- Covers the dust bin in the top of a white floor robot. The user lifts it off by hand, without tools, each time the bin is emptied.
- Datum: the robot's centre, y toward the rear.
- Recess in the deck: 6 mm deep, from y -24.5 to 85.7 and at most 246 mm wide. Its sides close in toward the rear by 5 mm each over 104 mm, and its corners are rounded by 30.5 mm in front and 34.5 mm behind. Its rear wall stands upright to 2.5 mm above the floor, then slopes back by 8 mm up to the deck, so that fingertips get down to the lid's edge.
- Magnets, 6 x 3 mm, lie flush in the recess floor at x ±104, y 25.
- The bin's cover stands 0.2 mm above that floor, over x ±67.9 and y -11 to 78, with a finger grip within x ±17. The lid must keep it from rising more than 0.2 mm off its seal.
- A switch knob stands 2.5 mm above the floor near x -86, y 28.
- Load: a hand's push. Dry, indoors, in full view.
- 200,000 a year.

The lid has to lie flush, hold the bin down and come off with one hand. It is a shallow tray of white ABS, injection moulded and parted at its rim, so the outer face carries no parting line.

It measures 245 x 109 x 6 mm, which leaves 0.5 mm all round in the recess. The top is 2.4 mm thick and the rim 1.8 mm, with 1.5° of draft.

Two bosses reach down to the rim's level and hold 6 x 3 mm magnets, which meet those in the floor face to face. That replaces hinges and clips.

Four ribs at x ±28 and ±55 end 0.1 mm above the bin's cover, so the bin can hardly rise. They stand clear of the finger grip, and at 1.4 mm thick they leave little sink in the visible face.

An 80 mm notch through the rear rim opens the way under the top. Its ends lean 3°, so the core forms it without a slide. By itself it would let only fingernails in: the top's lower edge clears the recess's rear wall by 1.3 mm. Cutting the edge back wouldn't help, since the top lies only 3.4 mm above the bin's cover and a fingertip is some 10 mm thick. So the lid has a pull tab in the middle of the notch: a woven polyester ribbon, 15 mm wide and 0.5 mm thick, glued to the underside of the top over 20 mm. A field 16 mm wide and 0.3 mm deep shows where it goes and leaves the top 2.1 mm thick there. The ribbon is bought cut to length, with its ends melted against fraying. Another 20 mm comes out through the gap and lies up the slope and on the deck, where finger and thumb take hold of it. Pulled upward, it bends round the top's edge and loads the glue in shear. The switch knob keeps 1.1 mm under the top.

CAD program (FreeCAD, mm):

```python
"""Lid, as it lies in the robot: z is the height above the ground, and the recess floor is at 79."""

import math
import FreeCAD as App
import Part
from FreeCAD import Vector

SKIN = 2.4
DRAFT = 0.6
SHUT_OFF = 3  # degrees: edges along which a mould's halves meet
SIDES = (1, -1)  # left, right
DECK = 85
TRAY = 79
CEILING = DECK - SKIN
LID_X = 124
LID_TAPER = 5
LID_FRONT = -24
LID_CORNER = 79
LID_REAR = 88
FINGER_NOTCH = 80
TAB_SEAT = (16, 65, 0.3)  # width, front end and depth of the field for the pull tab, a ribbon of 15 x 0.5
MAGNETS = [(s * 104, 25) for s in SIDES]
MAGNET = (6, 3)
MAGNET_SEAT = 6.05
BIN_Y = (-11, 27, 78)
BIN_TOP = 76
BIN_WALL = 2.2
GASKET_GAP = 1
BIN_LID_Z = BIN_TOP + GASKET_GAP


def closed(arcs):
    """A wire from points and three-point arcs, joined by straight lines."""
    edges = []
    for this, following in zip(arcs, arcs[1:] + arcs[:1]):
        if len(this) == 3:
            edges.append(Part.Arc(*this).toShape())
        edges.append(Part.LineSegment(this[-1], following[0]).toShape())
    return Part.Wire(edges)


def poly(corners, z, inset=0):
    """A convex polygon at height z, moved inward by inset; a third number rounds that corner."""
    arcs = []
    for k, corner in enumerate(corners):
        before, here, after = (Vector(c[0], c[1], z) for c in (corners[k - 1], corner, corners[(k + 1) % len(corners)]))
        a, b = (before - here).normalize(), (after - here).normalize()
        half = a.getAngle(b) / 2
        inward = (a + b).normalize()
        here = here + inward * (inset / math.sin(half))
        if len(corner) > 2:
            radius = corner[2] - inset
            run, bulge = radius / math.tan(half), radius / math.sin(half) - radius
            arcs.append((here + a * run, here + inward * bulge, here + b * run))
        else:
            arcs.append((here,))
    return closed(arcs)


def rect(x0, x1, y0, y1):
    return [(x0, y0), (x1, y0), (x1, y1), (x0, y1)]


def prism(corners, start, end, draft=DRAFT):
    """An extrusion that has the outline's size at start and narrows toward end."""
    inset = abs(end - start) * math.tan(math.radians(draft))
    return Part.makeLoft([poly(corners, start), poly(corners, end, inset)], True, True)


def level(part, z):
    return [e for e in part.Edges if abs(e.CenterOfMass.z - z) < 1e-3]


def lid_outline(grow=0):
    x, front, corner = LID_X + grow, LID_FRONT - grow, LID_CORNER + grow
    return [(x, front, 30 + grow), (x - LID_TAPER, corner, 34 + grow), (0, LID_REAR + grow, 1000), (LID_TAPER - x, corner, 34 + grow), (-x, front, 30 + grow)]


part = prism(lid_outline(), TRAY, DECK, 1.5)
part = part.makeFillet(1, level(part, DECK))
part = part.cut(prism(lid_outline(-1.8), TRAY, CEILING, 1.5))
part = part.cut(prism(rect(-FINGER_NOTCH / 2, FINGER_NOTCH / 2, LID_REAR - 12, LID_REAR + 8), TRAY, CEILING, SHUT_OFF))
part = part.cut(prism(rect(-TAB_SEAT[0] / 2, TAB_SEAT[0] / 2, TAB_SEAT[1], LID_REAR), CEILING, CEILING + TAB_SEAT[2]))  # the pull tab is glued in here and leaves through the notch

height = CEILING - TRAY
pads = [Part.makeCone(4.4, 4.4 - height * math.tan(math.radians(DRAFT)), height, Vector(x, y, CEILING), Vector(0, 0, -1)) for x, y in MAGNETS]
pads += [prism(rect(x - 0.7, x + 0.7, BIN_Y[0] + 3, BIN_Y[2] - 3), CEILING, BIN_LID_Z + BIN_WALL + 0.1) for x in (-55, -28, 28, 55)]  # hold the bin down on its seal
part = part.multiFuse(pads).removeSplitter()

for x, y in MAGNETS:
    part = part.cut(Part.makeCylinder(MAGNET_SEAT / 2, MAGNET[1], Vector(x, y, TRAY)))

result = part
Part.show(result)
```
